- Hinged lid over a battery's filling funnel, to keep dust out. Datum: the hinge axis.
- Funnel rim: 21.5 mm across, its centre 14 mm from the axis, its top 1.5 mm below it. The mouth is 19.5 mm wide; from 4 mm below the axis a bowl narrows it to the throat, at 30° to the funnel's centre line.
- Hinge: 2 mm pin through two ears, each 2.5 mm thick and 5 mm wide, centred 6 mm either side of the middle. They rise 4.6 mm above the axis, from the funnel's flat top 2.4 mm below it.
- Funnel throat: 12.5 mm across from 10.1 mm below the axis. A ledge 0.25 mm proud, 10.5 mm below the axis, lies opposite the hinge for the cap to hold on to. Under its crest it ramps back to the wall over 0.8 mm.
- Must open at least 100°, with one gloved finger and no more than 10 N, and snap shut by a push.
- Acid mist; opened a few times a year for 15 years.
- 20,000 a year.

Cap and catch are one ABS moulding, so no separate spring stands in the acid mist.

The disc is 3 mm thick. Its upper half is 23.5 mm across, a lip 1 mm past the funnel's rim that a fingertip can lift.

The catch is a leaf 9.5 mm long and 1.4 mm thick, with a bead of 1 mm radius that snaps under the ledge. It narrows from 8 to 1.3 mm, so the bending spreads along its length. I estimate 0.7 mm of bend on closing, which strains it by 0.7 x 1.4 / 9.5² = 1.1%. The bead hangs 11 mm below the hinge, so lifting the cap also swings it outward against the ledge, and a ledge of only 0.25 mm can hold. The opening force, estimated at 3 to 7 N, has to be tested.

Two notches let the disc swing past the ears. Between them a tongue carries the knuckle, 9.1 mm long with a 2.2 mm bore.

The part in CadQuery (millimetres):

```python
"""Cap. Origin in the middle of the disc, level with the hinge."""

from math import radians, tan
import cadquery as cq

DRAFT = 1
PLAY = 0.2
RIM_D = 21.5
CAP_D, CAP_T = 23.5, 3
CATCH_L, CATCH_W, CATCH_TIP_W, CATCH_T, CATCH_Y, CATCH_ROOT_R = 9.5, 8, 1.3, 1.4, 7.7, 0.5
BEAD_R, BEAD_Y = 1, 5.35  # as moulded, the bead stands 0.25 into the ledge's ramp: its preload
HINGE_Y = 14
EAR_X = 6
EAR_T = 2.5
KNUCKLE_D = 4.2
KNUCKLE_HOLE = 2.2
EAR_ROOM = 4.9
KNUCKLE_L = 2 * (EAR_X - PLAY) - EAR_T


def lean(height, draft=DRAFT):
    """What a drafted wall gives way over its height."""
    return abs(height) * tan(radians(draft))


bead = (0, -BEAD_Y, -CAP_T / 2 - CATCH_L)

cap = (
    cq.Workplane("XZ")
    .polyline([
        (0, -CAP_T / 2),
        (RIM_D / 2 - lean(CAP_T / 2), -CAP_T / 2),
        (RIM_D / 2, 0),
        (CAP_D / 2, 0),
        (CAP_D / 2 - lean(CAP_T / 2), CAP_T / 2),
        (0, CAP_T / 2),
    ])
    .close()
    .revolve(360, (0, 0, 0), (0, 1, 0))
    .faces(">Z").edges().fillet(0.5)
)

# the catch is a tapered leaf that leans along its swing: the bowl leads its bead in, and bends it 0.7 at 1% strain
catch = (
    cq.Workplane("XY", origin=(0, -CATCH_Y, -CAP_T / 2))
    .rect(CATCH_W, CATCH_T)
    .workplane(offset=-CATCH_L)
    .center(0, CATCH_Y - BEAD_Y)
    .rect(CATCH_TIP_W, CATCH_T)
    .loft(ruled=True)
)
cap = cap.union(catch).edges("|X").edges(">Z").fillet(CATCH_ROOT_R)
cap = cap.union(cq.Workplane("XY", origin=bead).sphere(BEAD_R))

# notches swing past the ears; a tongue between them carries the knuckle
notches = (
    cq.Workplane("XY")
    .pushPoints([(-EAR_X, HINGE_Y), (EAR_X, HINGE_Y)])
    .box(EAR_T + 2 * PLAY, 2 * EAR_ROOM, CAP_T)
)
tongue = cq.Workplane("XY", origin=(0, HINGE_Y / 2, 0)).box(KNUCKLE_L, HINGE_Y, CAP_T)
hinge = cq.Workplane("YZ", origin=(0, HINGE_Y, 0))
knuckle = hinge.circle(KNUCKLE_D / 2).extrude(KNUCKLE_L / 2, both=True)
bore = (
    cq.Workplane("YZ", origin=(0, HINGE_Y, 0))
    .circle(KNUCKLE_HOLE / 2)
    .extrude(KNUCKLE_L / 2, both=True)
)

result = cap.cut(notches).union(tongue).union(knuckle).cut(bore)
```
